- Pivot post for a swinging side guard that keeps a standing truck rider on board.
- Datum: post axis, z = 0 on a 12 mm steel plate. The plate has an M12 thread on the axis and two 10 mm dowels at (0, ±16), standing 10 mm out.
- A sloping plastic cover lies between z 14 and 20, with a 50 mm hole round the post.
- The guard's sleeve has a 30 mm bore. It rests at z = 34 and ends at z = 155; on top a 4 mm rubber washer must be squeezed by 0.8 mm under a cap, for friction.
- The guard swings 90°. It stops against two 12 mm pins, 31 mm from the axis, at ±70° from x.
- Load: 900 N sideways at the guard's end, 307 mm out and 98 mm up.
- 80 a year.

900 N at 307 mm twists the post with 277 N·m, and a stop pin 31 mm out takes 8.9 kN. That calls for a solid piece, so the post is turned from S355 bar in one with its flange.

The base is 48 mm across and passes the cover's hole. Above the cover it widens to an 80 mm flange, 12 mm thick, whose top at z = 34 carries the guard. Two holes in it are reamed 0.03 under size and grip the stop pins.

The stem is 29.7 mm for the 30 mm sleeve. It ends at z = 158.2, so the cap lands on steel and squeezes the washer by exactly 0.8 mm, however hard the screw is pulled.

A 13.5 mm bore takes one long M12 screw. The screw clamps, and the two dowels stop the twist: 277 N·m over 32 mm is 8.7 kN each, or 110 MPa in shear. Their holes are 10.2 mm, 12 deep.

CAD program (FreeCAD, mm):

```python
"""Guard post. z counts from the ground: the plate's top, z = 0 in the brief, is at 760 here."""

import math
import FreeCAD as App
import Part
from FreeCAD import Vector

Z = Vector(0, 0, 1)
SIDES = (-1, 1)  # the two stop pins
TOP_Z = 748
TOP_T = 12
GUARD_Z = 794
GUARD_TOP = 915
GUARD_SWING = 90
DOWEL_GRIP = 0.03  # holes that grip an m6 dowel are reamed this much under size


def spun(profile):
    """Revolves a half section (r, z) about an axis."""
    points = [Vector(r, 0, z) for r, z in profile]
    face = Part.Face(Part.makePolygon(points + points[:1]))
    return face.revolve(Vector(0, 0, 0), Z, 360)


def holes(points, along, d, depth):
    return [Part.makeCylinder(d / 2, depth, Vector(*p), along) for p in points]


def circle_of(n, pcd, z=0, start=0):
    return [(pcd / 2 * math.cos(a), pcd / 2 * math.sin(a), z) for a in (math.radians(start + 360 * k / n) for k in range(n))]


def polar(r, degrees):
    return r * math.cos(math.radians(degrees)), r * math.sin(math.radians(degrees))


def around(centre, offsets):
    return [(centre[0] + u, centre[1] + v, centre[2]) for u, v in offsets]


TOP_FACE = TOP_Z + TOP_T
GUARD_FLANGE_T = 12
GUARD_WASHER_T = 4
GUARD_STOP_R = 31
GUARD_DOWEL_PCD = 32
GUARD_CAP_Z = GUARD_TOP + 0.8 * GUARD_WASHER_T
GUARD_POST = ((6.75, TOP_FACE), (23, TOP_FACE), (24, TOP_FACE + 1), (24, GUARD_Z - GUARD_FLANGE_T), (40, GUARD_Z - GUARD_FLANGE_T), (40, GUARD_Z - 2), (38, GUARD_Z),
              (14.85, GUARD_Z), (14.85, GUARD_CAP_Z - 0.9), (14, GUARD_CAP_Z), (6.75, GUARD_CAP_Z))
GUARD_STOPS = [polar(GUARD_STOP_R, s * (GUARD_SWING / 2 + math.degrees(math.asin(13 / GUARD_STOP_R)))) for s in SIDES]

post = spun(GUARD_POST)
post = post.cut(holes(around((0, 0, GUARD_Z), GUARD_STOPS), -Z, 12 - DOWEL_GRIP, GUARD_FLANGE_T))
post = post.cut(holes(circle_of(2, GUARD_DOWEL_PCD, TOP_FACE, 90), Z, 10.2, 12))

result = post
Part.show(result)
```
